- Sets how deep a small bevel wheel meshes in a robot wrist: the fitter picks the length that gives 0.02 mm of backlash.
- Sits on an 8 mm shaft between the wheel's 15 mm hub and a ball bearing 8×16×5. The nominal gap is 4 mm.
- Only the bearing's inner ring, about 10.7 mm across, turns with the shaft. The outer ring stands still, flush with it.
- A nut on the shaft's end clamps wheel, spacer and inner ring together with about 2 kN. A key 3×3×10 carries the torque. It is pressed into the shaft after the spacer is on, stands 1.2 mm proud and ends level with the hub's face when the gap is 4 mm.
- Runs in grease; 1,500 a year, in graded lengths.

The bearing sets the outside diameter. At 10.6 mm the ring stays on the inner race; anything much larger would rub on the standing one. The bore is 8.1 mm, so it slides over the shaft without binding.

That leaves a wall of 1.25 mm. With 0.4 mm lead-ins inside and out, each end keeps a land 0.45 mm wide, about 13 mm². The 2 kN clamp puts 150 MPa on it at the bearing, and about 170 MPa at the hub, where the wheel's 3 mm keyway cuts the contact short. C45 bears both. A softer metal could creep there and let the mesh drift.

It is turned from bar and parted to length, nominally 4 mm. A change of length costs nothing on a lathe, so a set of graded spacers is easy to keep. Blackening adds almost no thickness.

Spacers over 4 mm run into the end of a key 3×3×10 by as much as they are longer. So the shaft's designer is asked to end the keyway 2 mm sooner on the spacer's side, for a key 3×3×8; spacers up to 6 mm then clear the key. At the shaft's peak of 4.4 Nm that key's sides bear about 180 MPa, which steel takes. Until the keyway is shortened, spacers over 4 mm don't fit, so the set isn't made before then. The spacer's own shape stays as it is: the model below holds the 4 mm one, without the shaft or its key.

CAD program (build123d, mm):

```python
"""Mesh spacer."""

from collections import namedtuple
from math import radians, sin, tan
from build123d import *

LEAD_IN = 0.4
Ring = namedtuple("Ring", "bore d width")
B688 = Ring(8, 16, 5)
WHEEL_X = (7, 19)
SLEEVE_X = (23, 65)


def level(z):
    return Plane.XY.offset(z)


def outline(corners, inset=0):
    """A closed outline through corners (u, v) or (u, v, radius)."""
    if sum(a[0] * b[1] - a[1] * b[0] for a, b in zip(corners, [*corners[1:], corners[0]])) < 0:
        corners = corners[::-1]
    points, bends = [Vector(*c[:2]) for c in corners], []
    for k, (corner, p) in enumerate(zip(corners, points)):
        back, on = (points[k - 1] - p).normalized(), (points[(k + 1) % len(points)] - p).normalized()
        radius, half = sum(corner[2:]), radians(back.get_angle(on)) / 2
        reach = radius / tan(half)
        bends.append([p + back * reach, p + (back + on).normalized() * (radius / sin(half) - radius), p + on * reach] if radius else [p])
    with BuildSketch() as sketch:
        with BuildLine():
            for last, bend in zip([bends[-1], *bends], bends):
                Line(last[-1], bend[0])
                if len(bend) == 3:
                    ThreePointArc(*bend)
        make_face()
        if inset:
            offset(amount=-inset)
    return sketch.sketch


def spun(plane, profile, centre=(0, 0)):
    """A profile of (radius, height) or (radius, height, corner radius), revolved about a plane's normal."""
    with BuildPart() as body:
        revolve(Plane.XZ * outline(profile), Axis.Z)
    return plane.location * Pos(*centre) * body.part


def stepped(steps, inside=False, ramp=()):
    """Steps (diameter, from, to) as a contour of (radius, station), with a lead-in on every proud corner; ramp: station, height and length of a seal's longer one."""
    out, points = (-1 if inside else 1), []
    for k, (d, start, end) in enumerate(steps):
        for other, at, way in ((k - 1, start, 1), (k + 1, end, -1)):
            proud = not 0 <= other < len(steps) or out * (d - steps[other][0]) > 2 * LEAD_IN
            height, length = ramp[1:] if ramp and ramp[0] == at else (LEAD_IN, LEAD_IN)
            points += [(d / 2 - out * height, at), (d / 2, at + way * length)][::way] if proud else [(d / 2, at)]
    return points


Turned = namedtuple("Turned", "outside inside ramp", defaults=[(), ()])


def turned(shape):
    bore = stepped(shape.inside, True) if shape.inside else [(0, shape.outside[0][1]), (0, shape.outside[-1][2])]
    return spun(level(0), stepped(shape.outside, ramp=shape.ramp) + bore[::-1])


SPACER = Turned([(B688.bore + 2.6, WHEEL_X[1], SLEEVE_X[0])], [(B688.bore + 0.1, WHEEL_X[1], SLEEVE_X[0])])

with BuildPart() as spacer:
    add(turned(SPACER))

result = spacer.part
```
